- Cushions the wearer's thumb in the rigid rest of a powered hand brace, where the fingers press an object against it.
- Rest: nylon, 15 mm wide, with a lengthwise hollow of 12 mm radius. The hollow is about 60 mm long and 3 mm deep where the load acts. It runs out toward the thumb's tip, and ends at a 3 mm step toward the hand.
- Load: 22 N, square to the rest, 40 mm from that step.
- A strap holds the thumb in place.
- Skin contact and sweat. The pad must be replaceable at the clinic.
- 30 a year.

A thumb pressed with 22 N on bare nylon would soon hurt, so the hollow gets a soft lining. Self-adhesive foam can be peeled out and renewed at the clinic. It must be closed-cell and meant for skin contact, so that it doesn't soak up sweat.

The pad is 2 mm thick, which leaves a hollow of 10 mm radius for the thumb. A thicker pad would fill the hollow and lose the sideways guidance.

It is 30 mm long, centred where the load acts, and covers 56° of the curve, about 11 mm. Square to the load, its thumb side is 2 × 10 × sin 28° = 9.4 mm wide. The load then spreads to 22 / (30 × 9.4) = 0.08 N/mm². Comfort at that pressure is to be tried on the wearer. It is nearly twenty times the 0.004 N/mm² or so that stops the blood in the skin, so a full grip must not be held for long, and the skin is to be looked at after each trial.

Across the rest the pad stays about 2 mm inside each side. Lengthwise it ends before the hollow runs out. The pad's side edges stand proud of the nylon: by under 1 mm at the middle, and by almost their whole 2 mm at the end toward the hand, where the hollow is only about 1 mm deep. They may roll up; the pad is then renewed.

It is cut as a plain strip and bends into the curve when it is stuck down.

CAD program (build123d, mm):

```python
"""Thumb pad, bent as it lies in the rest.

The origin is at mid-length of one long edge, on the thumb's side. Y runs along the thumb, so the band's width is the pad's length.
"""

import functools
import math
from build123d import *

THUMB_SCOOP_R = 12
PAD_T = 2
THUMB_PAD_ARC = 56
THUMB_PAD = (30, PAD_T, [0, (-THUMB_PAD_ARC, THUMB_SCOOP_R - PAD_T, 0), 0])


def bend_length(thick, angle, radius, skew):
    """What a bend takes of a band's centre line."""
    return math.radians(abs(angle)) * (radius + thick / 2) / math.cos(math.radians(skew))


def step_end(thick, step, share=1):
    """Where one step of a band's run leads, from its own start. X runs along the band, Z through it."""
    if not isinstance(step, tuple):
        return Pos(step * share, 0, 0)
    angle, radius, skew = step
    axis = Rot(0, 0, -skew) * Pos(0, 0, radius + thick if angle > 0 else -radius)
    drift = bend_length(thick, *step) * math.sin(math.radians(skew))
    return axis * Pos(0, drift * share, 0) * Rot(0, -angle * share, 0) * axis.inverse()


def band_end(thick, run):
    return functools.reduce(lambda at, step: at * step_end(thick, step), run, Location())


def band(width, thick, run, tip=0):
    """A strip of even width that follows its run, with the corners of its ends rounded by tip."""
    skews = [0, *[step[2] if isinstance(step, tuple) else 0 for step in run], 0]
    slant = [math.tan(math.radians(skew)) * width / 2 for skew in skews]
    with BuildPart() as strip:
        for k, step in enumerate(run):
            at = band_end(thick, run[:k])
            if isinstance(step, tuple):
                a, y = slant[k + 1], width / 2
                section = Face(Wire.make_polygon([(-a, -y, 0), (a, y, 0), (a, y, thick), (-a, -y, thick)]))
                if step[2]:
                    loft([at * step_end(thick, step, i / 12) * section for i in range(13)])
                else:
                    axis = Axis((0, 0, step[1] + thick), (0, -1, 0)) if step[0] > 0 else Axis((0, 0, -step[1]), (0, 1, 0))
                    revolve(at * section, axis.located(at), abs(step[0]))
            elif step:
                a, b, y = slant[k], slant[k + 2], width / 2
                with BuildSketch(at) as flat:
                    Polygon((-a, -y), (step - b, -y), (step + b, y), (a, y), align=None)
                    if tip and k in (0, len(run) - 1):
                        fillet(flat.vertices().group_by(Axis.X)[-1 if k else 0], tip)
                extrude(amount=thick)
    return strip.part


result = band(*THUMB_PAD)
```
